Each side of a powered recliner's seat frame needs a member that joins three pivots, two cross tubes and an armrest; 4,000 are needed a year. With x rearward along the seat and z square to it, from the knee pivot, it holds 25 mm round bosses at (0, 0), (443, −94) and (408, 21), meets the ends of 30 mm square tubes centred at (70, −35) and (270, −35), and carries 25 mm armrest posts with M6 studs through them at (36, −115), (190, −34), (345, −43) and (370, 34). It may take up 13 mm beyond the tubes' ends, a cushion that turns sweeps over it with its underside at z = 0 between x = 42 and 340, and half the backrest's moment, 330 N m, may pass through it.

All the interfaces lie in one plane, so this is a flat plate, laser cut from 6 mm S355. It is welded to the tube ends, and the same piece turned over serves the other side.

Between x = 90 and 300 the plate is a beam. Its top edge stays at z = −8, which clears the turning cushion by 8 mm, and its lower edge is at −66. That leaves 58 mm of depth: 330,000 / (6 × 58² / 6) = 98 MPa, well under the steel's 355. The band also covers the full height of both cross tubes, so they can be welded all round.

The three boss holes are 25.2 mm, a 0.2 mm fit that locates the bosses for welding. At least 9 mm of plate surrounds each. The four stud holes are 6.6 mm. Hollow curves join the lobes, so the outline has no sharp inner corners where cracks could start.

CAD program (CadQuery, mm):

```python
"""Seat side, drawn flat from the knee pivot: y here is the brief's z, and the thickness runs along z."""

import math
import cadquery as cq

TILT_AT, RECLINE_AT, LIFT_AT = (430, 290), (420, 410), (16, 474)
SEAT_SLOPE = 12
TAB = 6
CLEAR = 6.6
PLAY = 0.2
BOSS_D = 25
ARM_POSTS = [(36, -115), (190, -34), (345, -43), (370, 34)]


def around(*circles):
    """The outline that wraps circles (x, y, radius), taken counter-clockwise; a negative radius is a hollow."""
    outs = []
    for (x0, y0, r0), (x1, y1, r1) in zip(circles, circles[1:] + circles[:1]):
        outs.append(math.atan2(y1 - y0, x1 - x0) - math.acos((r0 - r1) / math.hypot(x1 - x0, y1 - y0)))

    flat = cq.Workplane("XY")
    for k, (x, y, r) in enumerate(circles):
        turn = (outs[k] - outs[k - 1] + math.pi) % (2 * math.pi) - math.pi
        start, middle, end = [
            (x + r * math.cos(outs[k - 1] + turn * f), y + r * math.sin(outs[k - 1] + turn * f)) for f in (0, 0.5, 1)
        ]
        flat = flat.lineTo(*start) if k else flat.moveTo(*start)
        flat = flat.threePointArc(middle, end)
    return flat.close()


def seen(point):
    """A point (x, z) of the world in the seat's frame."""
    x, z = point[0] - LIFT_AT[0], point[1] - LIFT_AT[1]
    c, s = math.cos(math.radians(SEAT_SLOPE)), math.sin(math.radians(SEAT_SLOPE))
    return x * c - z * s, x * s + z * c


tilt, recline = seen(TILT_AT), seen(RECLINE_AT)
shape = around((0, 0, 22), (*ARM_POSTS[0], 22), (90, -86, -20), (300, -126, -60), (*tilt, 24), (*recline, 25), (*ARM_POSTS[3], 18), (340, 2, -10), (42, 2, -10))

result = (
    shape
    .pushPoints([(0, 0), tilt, recline]).circle((BOSS_D + PLAY) / 2)
    .pushPoints(ARM_POSTS).circle(CLEAR / 2)
    .extrude(TAB)
)
```
